All electrical connections of a robot arm enter through one removable panel at the rear of its base.

It has to carry:
- two bulkhead connectors, each with a 35 x 82 mm cut-out, four M4 screws on 32 x 103 mm, and 57 mm wide over its levers;
- a battery box, 32 mm wide, with a 24 x 62 mm gasketed flange, two M3 screws 54 mm apart, and wires through a 10 mm hole;
- behind the panel, a 50 x 40 mm circuit board on four pressed standoffs, 42 x 32 mm apart;
- an M4 earth screw inside.

The base offers an opening of 164 x 108 mm with a gasket of 196 x 140 mm round it. From the opening's centre, its M5 threads lie at 0 and ±60 mm across by ±62 mm up, and at ±90 mm on the centre line. The closed base must reach IP54. Fitters plug and unplug often. 300 a year.

A flat plate is enough, provided that it is stiff between its screws and thick enough to hold threads. I laser-cut it from 4.76 mm S235 to the gasket's outline, 196 x 140 mm, and tap it afterwards. An M4 thread gets nearly seven turns, so no loose nuts lie behind the panel when a connector is changed.

The connectors stand 58 mm left and 6 mm right of the centre. Their levers then pass each other with 7 mm to spare. The battery box sits at 62 mm, low on the right, which leaves 11.5 mm to the nearest lever. The board goes behind the free area above it.

The earth screw's thread goes right through the plate, which would be a leak. I place it under the battery box's flange, 14 mm below the wire hole, so the box's gasket shuts both. The standoffs' four 4.2 mm holes also go through, and rely on their press fit and on sealed screws. So do the connectors' eight M4 threads and the battery box's two M3 threads. The gaskets don't shut these, as the screws pass through them, so each screw goes in with sealing thread locker, and again whenever a connector or the box is changed.

The part in build123d (millimetres):

```python
"""Connector panel."""

import math
from typing import NamedTuple
from build123d import *

PITCH = {3: 0.5, 4: 0.7, 5: 0.8, 6: 1, 8: 1.25, 10: 1.5, 12: 1.75, 16: 2}
TAP_DRILL = {3: 2.5, 4: 3.3, 5: 4.2, 6: 5, 8: 6.8, 10: 8.5, 12: 10.2, 16: 14}
CLEARANCE = {3: 3.4, 4: 4.5, 5: 5.5, 6: 6.6, 8: 9, 10: 11, 12: 13.5, 16: 17.5}
DRILL_POINT = 140
PANEL_W = 196
PANEL_H = 140
PANEL_T = 4.76
PANEL_RIM = 16


def plane(origin, normal, x_dir=None):
    return Plane(origin, x_dir=x_dir or ((0, 1, 0) if abs(normal[0]) == 1 else (1, 0, 0)), z_dir=normal)


def level(z, way=1, x=0, y=0):
    return plane((x, y, z), (0, 0, way))


def four(x, y):
    return [(x, y), (-x, y), (-x, -y), (x, -y)]


def outline(corners):
    """A face through corners (x, y) or (x, y, radius)."""
    with BuildSketch() as sketch:
        Polygon(*[c[:2] for c in corners], align=None)
        for x, y, radius in (c for c in corners if len(c) == 3):
            fillet(sketch.vertices().sort_by_distance((x, y, 0))[0], radius)
    return sketch.sketch


def oblong(x0, x1, y0, y1, radius=0):
    return [(x, y, radius) if radius else (x, y) for x, y in ((x0, y0), (x1, y0), (x1, y1), (x0, y1))]


def prism(on, corners, start, end, mode=Mode.ADD, taper=0):
    """The outline extruded between two heights above the plane."""
    extrude(on.offset(start) * outline(corners), abs(end - start), dir=on.z_dir * math.copysign(1, end - start), taper=taper, mode=mode)


def lathe(on, profile, mode=Mode.ADD, arc=360):
    """The half section (radius, height) revolved about the plane's normal."""
    revolve(Plane(on.origin, x_dir=on.x_dir, z_dir=-on.y_dir) * outline(profile), Axis(on.origin, on.z_dir), arc, mode=mode)


def rod(on, d, start, end, mode=Mode.ADD):
    lathe(on, oblong(0, d / 2, start, end), mode)


class Holes(NamedTuple):
    """Like holes that go in against the plane's normal. kind: clear, tap or ream. head: a counterbore's diameter and depth, or a countersink's diameter."""
    on: Plane
    points: list
    d: float
    depth: float
    kind: str = "clear"
    through: bool = True
    head: tuple = ()
    way: float = 0  # how deep the drill goes, if not by the usual run-out
    fine: float = 0  # the pitch of a fine thread

    @property
    def pitch(self):
        return self.fine or PITCH.get(self.d, 0.5)

    @property
    def drill(self):
        return {"clear": self.d, "tap": self.d - self.fine if self.fine else TAP_DRILL.get(self.d), "ream": round(self.d) - (0.2 if self.d < 13 else 0.5)}[self.kind]

    @property
    def drill_depth(self):
        return self.way or self.depth + (0 if self.through else {"clear": 0, "tap": 3 * self.pitch, "ream": 1.5}[self.kind])

    @property
    def point(self):
        return self.drill / 2 / math.tan(math.radians(DRILL_POINT / 2))

    def solids(self):
        r, sunk = self.d / 2, self.head[1] if len(self.head) == 2 else 0
        top = [(self.head[0] / 2, 0), (self.head[0] / 2, -sunk), (r, -sunk)] if sunk else [(self.head[0] / 2, 0), (r, r - self.head[0] / 2)] if self.head else [(r, 0)]
        pilot = [(self.drill / 2, -self.depth), (self.drill / 2, -self.drill_depth)] if self.drill_depth > self.depth else []
        with BuildPart() as hole:
            lathe(Plane.XY, [(0, 0), *top, (r, -self.depth), *pilot, (0, -self.drill_depth - (0 if self.through else self.point))])
        return [self.on.location * Pos(*p) * hole.part for p in self.points]


def tapped(on, points, size, depth, through=False):
    return Holes(on, points, size, depth, "tap", through)


def machine(cuts):
    for cut in cuts.values():
        add(cut.solids(), mode=Mode.SUBTRACT)


PANEL_SCREWS = [(y, z * (PANEL_H - PANEL_RIM) / 2) for y in (-60, 0, 60) for z in (-1, 1)] + [(y * (PANEL_W - PANEL_RIM) / 2, 0) for y in (-1, 1)]


class Flat(NamedTuple):
    """A blank of one thickness: its outline, the windows and round holes that are cut with it, and what is machined after."""
    corners: list
    thickness: float
    windows: list = []
    rounds: list = []  # diameter, points
    cuts: dict = {}


CONNECTORS = (-58, 6)
CONNECTOR_WINDOW = (35, 82)
CONNECTOR_SCREWS = four(16, 51.5)
BOARD_AT = (52, 27)
BOARD_SCREWS = four(21, 16)
BATTERY_AT, BATTERY_HOLE, BATTERY_SCREWS, EARTH_AT = (62, -24), 10, [(0, -27), (0, 27)], (62, -38)  # the battery box's gasket shuts the earth thread
shifted = lambda points, x, y: [(p[0] + x, p[1] + y, *p[2:]) for p in points]
PANEL_OUTLINE = oblong(-PANEL_W / 2, PANEL_W / 2, -PANEL_H / 2, PANEL_H / 2, 8)
PANEL_CUTS = {
    "connector threads": tapped(level(PANEL_T), [p for x in CONNECTORS for p in shifted(CONNECTOR_SCREWS, x, 0)], 4, PANEL_T, True),
    "battery threads": tapped(level(PANEL_T), shifted(BATTERY_SCREWS, *BATTERY_AT), 3, PANEL_T, True),
    "earth thread": tapped(level(PANEL_T), [EARTH_AT], 4, PANEL_T, True),
    "standoff holes": Holes(level(PANEL_T), shifted(BOARD_SCREWS, *BOARD_AT), 4.2, PANEL_T),
}
CONNECTOR_PANEL = Flat(PANEL_OUTLINE, PANEL_T, [oblong(x - CONNECTOR_WINDOW[0] / 2, x + CONNECTOR_WINDOW[0] / 2, -CONNECTOR_WINDOW[1] / 2, CONNECTOR_WINDOW[1] / 2, 2) for x in CONNECTORS], [(CLEARANCE[5], PANEL_SCREWS), (BATTERY_HOLE, [BATTERY_AT])], PANEL_CUTS)
blank = CONNECTOR_PANEL

with BuildPart() as piece:
    if isinstance(blank.corners, list):
        prism(Plane.XY, blank.corners, 0, blank.thickness)
    else:
        rod(Plane.XY, blank.corners, 0, blank.thickness)
    for window in blank.windows:
        prism(Plane.XY, window, 0, blank.thickness, Mode.SUBTRACT)
    for d, points in blank.rounds:
        add(Holes(level(blank.thickness), points, d, blank.thickness).solids(), mode=Mode.SUBTRACT)
    machine(blank.cuts)

result = piece.part
```
